In a motor's holding brake, springs push this part 0.25 mm onto a friction lining, and a magnet pulls it back with 1,400 N. The magnet's ring-shaped poles reach from 63 to 88 mm and from 110 to 144 mm in diameter. Six springs press with 186 N each on a radius of 63.5 mm; the lining is 88 to 116 mm across. Three fixed pins of 10 mm, on the same radius at 120°, one of them at the top, guide the part and take 23 N m from it. A toothed hub, 69 mm over its teeth, turns inside. Leads pass at the bottom through a slot 42 mm wide that starts 59 mm below the axis. The housing's bore is 160 mm. Annual quantity: 4,000.

Flux must cross from one pole to the other inside this plate, so it is mild steel and its thickness follows from the magnet. The pull needs about 2.3 mWb; at the inner pole's edge, 5.8 mm passes that at 2.3 mWb / (π × 88 × 5.8 mm²) = 1.4 T, short of saturation.

The plate is 144 mm across, to cover the outer pole fully. Its 71 mm bore clears the hub by 1 mm all round and still covers most of the inner pole. A notch at the bottom lets the leads by, with its outer corners rounded to 1 mm.

The guide holes are 10.2 mm, so the plate slides freely on its pins. Each pin takes 23 / 0.0635 / 3 = 120 N, about 2 MPa on the hole's wall.

The outline is laser cut, which needs no tool, and the guide holes are drilled. Both faces are ground, because a 0.25 mm gap leaves no room for warp.

The model, in CadQuery:

```python
"""Armature."""

import cadquery as cq

WINDOW_L, WINDOW_W, WINDOW_Y = 42, 16, -67  # the slot for the leads: length, width, and its middle from the axis
BRAKE_D = 144
BRAKE_R = 63.5
BRAKE_CORNER = 1
ARMATURE_T = 5.8
ARMATURE_BORE = 71
SPACERS = 3
SPACER_D = 10
SPACER_PLAY = 0.2
SPACER_AT = 90


def lead_notch():
    """The slot for the leads and their plugs, carried on past the rim so that it is open at the bottom."""
    return (
        cq.Workplane("XY")
        .center(0, WINDOW_Y - WINDOW_W / 2)
        .rect(WINDOW_L, 2 * WINDOW_W)
        .extrude(ARMATURE_T)
        .edges("|Z")
        .fillet(WINDOW_W / 2)
    )


armature = (
    cq.Workplane("XY")
    .circle(BRAKE_D / 2)
    .extrude(ARMATURE_T)
    .cut(lead_notch())
    .edges("|Z")
    .edges("<Y")
    .fillet(BRAKE_CORNER)
)
armature = (
    armature.faces(">Z")
    .workplane(origin=(0, 0, 0))
    .hole(ARMATURE_BORE)
    .polarArray(BRAKE_R, SPACER_AT, 360, SPACERS)
    .hole(SPACER_D + SPACER_PLAY)
)

result = armature
```
